Each hip of a 4.6 kg seated robot has two servos. This piece holds them together and is also what the robot sits on. Datum: the roll axis (y, to the rear), with x outboard and z up.

- Roll servo: 21 wide in x, faces at y = ±18.5, reaching down to z = -30.5. Two M2 threads per face at x = ±7, z = -27.
- The thigh turns about a line along x at z = -25. Its 2 mm plates have inner faces at x = ±18.5 and reach 12 below that line when level.
- Pitch servo, outboard: 21 wide in y, inner face at x = 20.5, M2 threads at y = ±7, z = 2. It stalls at 4.1 N m; its two screws shouldn't carry that.
- Its horn carries a 9.95 mm journal, from x = 17.5 to 11.5, to be supported. The journal's 20 mm flange and its screw heads turn with it, and reach in to x = 15.9. The inner plate turns on an M3 pivot screw.
- Cables pass underneath, fore and aft.
- One design for left and right; two a year.

Pockets, bearing seats and feet in one body, and only two of them: that is a job for powder-printed PA12.

The roll servo drops between two 7.2 mm cheeks. Printed pockets vary, so they have 0.2 to 0.3 mm of gap a side, closed by 1 mm crush ribs.

For the pitch servo two jaws reach out to x = 27. Their upper ribs meet its case 25 mm above the pitch axis, so stall gives 4,100 / 25 = 164 N there, and the screws only keep the servo in. The journal carries the same force in the outer cheek: 164 / (9.95 x 4) = 4 MPa. That seat is reamed to 10 mm after printing. Printed at 10, a seat that came out 0.3 wide would leave the reamer nothing to cut and the journal 0.35 mm of play, so the model draws it at 9.6: as wide a print then still has 0.1 to ream. A threaded insert in the inner cheek takes the pivot screw.

Two runners under the cheeks reach 14 mm below the pitch axis, 2 below the level thigh. They are 56 mm long, so the robot has 28 mm of support behind its hips, and cables pass between them. Turned half round, the piece fits the other hip.

The model, in build123d:

```python
"""Hip cradle. With two runners that the robot sits on; the thigh plates clear the seat, and the lead passes between the runners."""

from build123d import *

SHEET = 2
M2_HOLE = 2.2
LEAD_IN = 0.5
PLAY = 0.2
CRUSH_RIB = 1  # stands in a printed pocket's gap, and gives to the servo as it is pushed in
SERVO_W = 21
SERVO_H = 30
SERVO_TAIL = 30.5
FACE = 18.5  # from the servo's middle to horn, idler and mounting pads
PAD_START = 22.5
PAD_AT = 27
PAD_PITCH = 14
HORN_D = 20
PAD_HOLES = [(-PAD_AT, side * PAD_PITCH / 2) for side in (1, -1)]
ROLL_TO_PITCH = 25
CHEEK_IN, CHEEK_OUT, CRADLE_FLOOR, CRADLE_EAR, CRADLE_EAR_T = 10.8, 18, 3, 21, 4
CRADLE_TOP = SERVO_TAIL - ROLL_TO_PITCH
BRIDGE_T = 6
INSERT_D = 4
JAW_X, JAW_ROOT, JAW_END, JAW_RIBS, CHEEK_RIB = 27, -7, -18, (0, -15), 13  # the jaws round the outboard servo
RUNNER_L, RUNNER_DROP = 56, 14  # under the hip's pitch axis
JOURNAL_SEAT = 10  # as reamed after printing
REAMING = 0.4  # on the seat's diameter, left in the print for the reamer
JOURNAL_RECESS = 2.5
CHEEK_WINDOW, EAR_GAP, DRIVER_WAY = ((0, -9), 22, 9, 3), 7, 4.6  # a window is its middle, width, height and corner
LOW = (Align.CENTER, Align.CENTER, Align.MIN)
CUT = Mode.SUBTRACT


def slab(x, y, z, mode=Mode.ADD):
    """A box between the limits x, y and z."""
    with Locations((sum(x) / 2, sum(y) / 2, sum(z) / 2)):
        Box(abs(x[1] - x[0]), abs(y[1] - y[0]), abs(z[1] - z[0]), mode=mode)


def bore(start, way, d, length, mode=CUT):
    """A round hole, or a boss, from start along way."""
    with Locations(Location(Plane(start, z_dir=way))):
        Cylinder(d / 2, length, align=LOW, mode=mode)


def window(at, width, height, corner):
    with Locations(at):
        RectangleRounded(width, height, corner, mode=CUT)


def symmetric(half):
    """An outline from its right half, listed from the bottom up."""
    return half + [(-x, y) for x, y in reversed(half)]


def make_cradle():
    """Roll axis y at the origin, pitch axis along x below it. The link turns in both cheeks; the pitch servo hangs on the link's
    outer plate and on the bridge at +x, and two jaws take its torque."""
    bottom, pad_z, ear = -SERVO_TAIL - CRADLE_FLOOR, PAD_AT - ROLL_TO_PITCH, FACE + CRADLE_EAR_T
    plate_out, jaw_in = FACE + SHEET, SERVO_W / 2 + PLAY
    with BuildPart() as cradle:
        with BuildSketch(Plane.YZ) as cheek:
            Polygon(*symmetric([(ear, bottom), (ear, -CRADLE_EAR), (CHEEK_OUT, -CRADLE_EAR), (CHEEK_OUT, CRADLE_TOP)]), align=None)
            fillet(cheek.vertices().group_by(Axis.Y)[-1], 5)
            fillet(cheek.vertices().group_by(Axis.Y)[0], 2)
            window(*CHEEK_WINDOW)
        extrude(amount=CHEEK_OUT, both=True)
        slab((-CHEEK_IN, CHEEK_IN), (-FACE - PLAY, FACE + PLAY), (-SERVO_TAIL, CRADLE_TOP), CUT)  # the roll servo's pocket
        chamfer([e for e in cradle.edges().filter_by(Axis.X) if abs(e.center().Z + CRADLE_EAR) < 0.01 and abs(abs(e.center().Y) - FACE - PLAY) < 0.01], 0.4)
        slab((-EAR_GAP / 2, EAR_GAP / 2), (-ear, ear), (-SERVO_TAIL, 0), CUT)
        slab((-CHEEK_IN, CHEEK_IN), (-SERVO_H / 2, SERVO_H / 2), (bottom, -SERVO_TAIL), CUT)
        with BuildSketch(Plane.YZ.offset(CHEEK_OUT)) as jaws:
            Polygon(*symmetric([(CHEEK_OUT, JAW_END), (CHEEK_OUT, CRADLE_TOP)]), align=None)
            fillet(jaws.vertices(), 5)
            Rectangle(2 * jaw_in, -2 * JAW_END, mode=CUT)
        extrude(amount=JAW_X - CHEEK_OUT)
        chamfer([e for e in cradle.edges().filter_by(Axis.Z).group_by(Axis.X)[-1] if abs(e.center().Y) < jaw_in + 0.01], LEAD_IN)
        slab((CHEEK_OUT, plate_out + LEAD_IN), (-ear, ear), (JAW_END, JAW_ROOT), CUT)  # the outer plate swings here
        slab((CHEEK_OUT, plate_out), (-jaw_in, jaw_in), (PAD_START - ROLL_TO_PITCH, CRADLE_TOP))  # bridge
        bore((CHEEK_OUT, 0, -ROLL_TO_PITCH), (-1, 0, 0), HORN_D + 1, JOURNAL_RECESS)  # room for the journal's flange and screws
        bore((CHEEK_OUT, 0, -ROLL_TO_PITCH), (-1, 0, 0), JOURNAL_SEAT - REAMING, CHEEK_OUT - CHEEK_IN)
        bore((-CHEEK_OUT, 0, -ROLL_TO_PITCH), (1, 0, 0), INSERT_D, CHEEK_OUT - CHEEK_IN)
        for side in (1, -1):
            for z in JAW_RIBS:
                slab((plate_out + LEAD_IN, JAW_X - LEAD_IN), (side * SERVO_W / 2, side * jaw_in), (z - CRUSH_RIB / 2, z + CRUSH_RIB / 2))
            for y in (CHEEK_RIB, -CHEEK_RIB):
                slab((side * SERVO_W / 2, side * CHEEK_IN), (y - CRUSH_RIB / 2, y + CRUSH_RIB / 2), (-SERVO_TAIL, CRADLE_TOP - 1))
            for x in (across + beside * M2_HOLE for _, across in PAD_HOLES for beside in (1, -1)):
                slab((x - CRUSH_RIB / 2, x + CRUSH_RIB / 2), (side * FACE, side * (FACE + PLAY)), (-SERVO_TAIL, -PAD_START))
        for _, across in PAD_HOLES:
            bore((across, -ear, -PAD_AT), (0, 1, 0), M2_HOLE, 2 * ear)
            bore((0, across, pad_z), (1, 0, 0), M2_HOLE, plate_out)
            bore((plate_out - BRIDGE_T, across, pad_z), (-1, 0, 0), DRIVER_WAY, 2 * FACE)  # counterbore and driver's way
    return cradle.part


top, bottom = -SERVO_TAIL, -ROLL_TO_PITCH - RUNNER_DROP
with BuildPart() as cradle:
    add(make_cradle())
    with BuildSketch(Plane.YZ.offset(CHEEK_IN), Plane.YZ.offset(-CHEEK_OUT)) as runner:
        Polygon(*symmetric([(RUNNER_L / 2, bottom), (RUNNER_L / 2, bottom + CRADLE_FLOOR), (FACE + CRADLE_EAR_T, top)]), align=None)
        fillet(runner.vertices().group_by(Axis.Y)[0], 1)
    extrude(amount=CHEEK_OUT - CHEEK_IN)
    bore((CHEEK_OUT, 0, -ROLL_TO_PITCH), (-1, 0, 0), HORN_D + 1, JOURNAL_RECESS)

result = cradle.part
```
